A pallet shuttle carries its load on two steel strips, and each needs a top layer that keeps a wooden pallet from sliding as the shuttle brakes at 0.5 m/s²; 400 are needed a year. From the middle of the strip, the steel surface is 1,192 mm long and 152 mm wide with 8 mm corners, made up of a plate and the thin edges of the side walls around it, and two metal discs of 53 mm stand 2 mm above it at ±446 mm, both 42 mm to the same side of the centre line, each free to sit up to 0.75 mm off its place. Each strip takes 750 kg, mostly through the pallet's bottom boards, among dust, splinters and dragged nails.

Braking asks for 750 x 0.5 = 375 N out of a weight of 7,360 N, a friction of only 0.05. Rubber on wood gives many times that, even when dusty, so a plain smooth sheet will do and there is no tread to fill with splinters.

Nitrile rubber 2 mm thick brings the surface level with the discs, so neither stands proud to catch a board. The sheet covers the full 1,192 x 152 mm, and so hides the joint between the plate and its side walls. The holes for the discs are 54.5 mm, which leaves the 0.75 mm all round that they may need. There is still 6.75 mm of rubber between a hole and the strip's edge.

It is laser-cut in one piece from sheet and glued down, without a seam for a board to lift. A torn one is peeled off and replaced.

The part in FreeCAD (millimetres):

```python
"""Strip facing."""

import FreeCAD as App
import Part
from FreeCAD import Vector

DECK_Y, BORDER_Y = 193, 348  # the strips lie between these
STRIP_Y, STRIP_SIZE, STRIP_R = (DECK_Y + BORDER_Y) / 2, (1192, 152), 8
FACING_T = 2
POST_X = 446
POST_Y = 312.5
DISC_D = 53
POST_FLOAT = 0.75


def both(size):
    return -size, size


DISCS = [(x, STRIP_Y - POST_Y) for x in both(POST_X)]
DISC_SEAT_D = DISC_D + 2 * POST_FLOAT

length, width = STRIP_SIZE
facing = Part.makeBox(length, width, FACING_T, Vector(-length / 2, -width / 2, 0))
corners = [e for e in facing.Edges if e.BoundBox.ZLength > FACING_T / 2]
facing = facing.makeFillet(STRIP_R, corners)
for x, y in DISCS:
    facing = facing.cut(Part.makeCylinder(DISC_SEAT_D / 2, FACING_T, Vector(x, y, 0)))

result = facing
Part.show(result)
```
